A carriage runs along a beam at 1 m/s and draws a plastic cable chain behind it. I need the link between the two.

Above is the carriage's 15 mm top plate. Two M8 screws come down through it, 70 mm apart across the chain. Exactly 100 mm below the plate's underside lies the chain's end bracket, 140 mm wide and 60 mm long, with a 6 mm floor. It takes two M5 screws from below, 108 mm apart across the chain and on the same centre line as the M8 screws.

The chain pulls with up to 200 N, in either direction along the beam, 28 mm below the bracket's top. Twelve a year, in a dusty hall.

The gap is 100 mm and the bracket 60 mm long, so a piece of 100 × 60 mm rectangular tube fills it as it comes. Sawn 140 mm long, it is as wide as the chain. A solid block would be heavier for nothing, and a bent bracket would be softer along the pull.

The pull tips the post with 200 N × 0.128 m = 26 N·m. The flat of the tube's top reaches 18 mm from the screws, so they hold 26 / 0.018 = 1.4 kN together, or about 0.7 kN each. That is little for M8.

The 6 mm wall is thick enough to tap: two M8 threads in the top wall and two M5 in the bottom one. Every screw then goes in from outside, and no nut has to be held within the tube. The material is mild steel S235, drilled in a jig and painted.

The part in CadQuery (millimetres):

```python
"""Tow post. Hangs under the carriage's top, and draws the cross chain; x runs across the chain, and z = 0 is the tube's middle, 50 mm below the plate's underside."""

import cadquery as cq

ROLLING_W = 140
ROLLING_BOLTS = 108
TOW_POST_W, TOW_POST_H, TOW_POST_WALL, TOW_POST_R = 60, 100, 6, 12
TOW_POST_LENGTH = ROLLING_W
TOW_BOLTS = 70


def level(z):
    return cq.Workplane("XY", origin=(0, 0, z))


def hollow_section(length, w, h, wall, r):
    outside = cq.Workplane("XY").box(length, w, h).edges("|X").fillet(r)
    inside = cq.Workplane("XY").box(length, w - 2 * wall, h - 2 * wall).edges("|X").fillet(r - wall)
    return outside.cut(inside)


part = hollow_section(TOW_POST_LENGTH, TOW_POST_W, TOW_POST_H, TOW_POST_WALL, TOW_POST_R)
part = part.cut(level(TOW_POST_H / 2).rarray(TOW_BOLTS, 1, 2, 1).circle(8 / 2).extrude(-10))
part = part.cut(level(10 - TOW_POST_H / 2).rarray(ROLLING_BOLTS, 1, 2, 1).circle(5 / 2).extrude(-10))

result = part
```
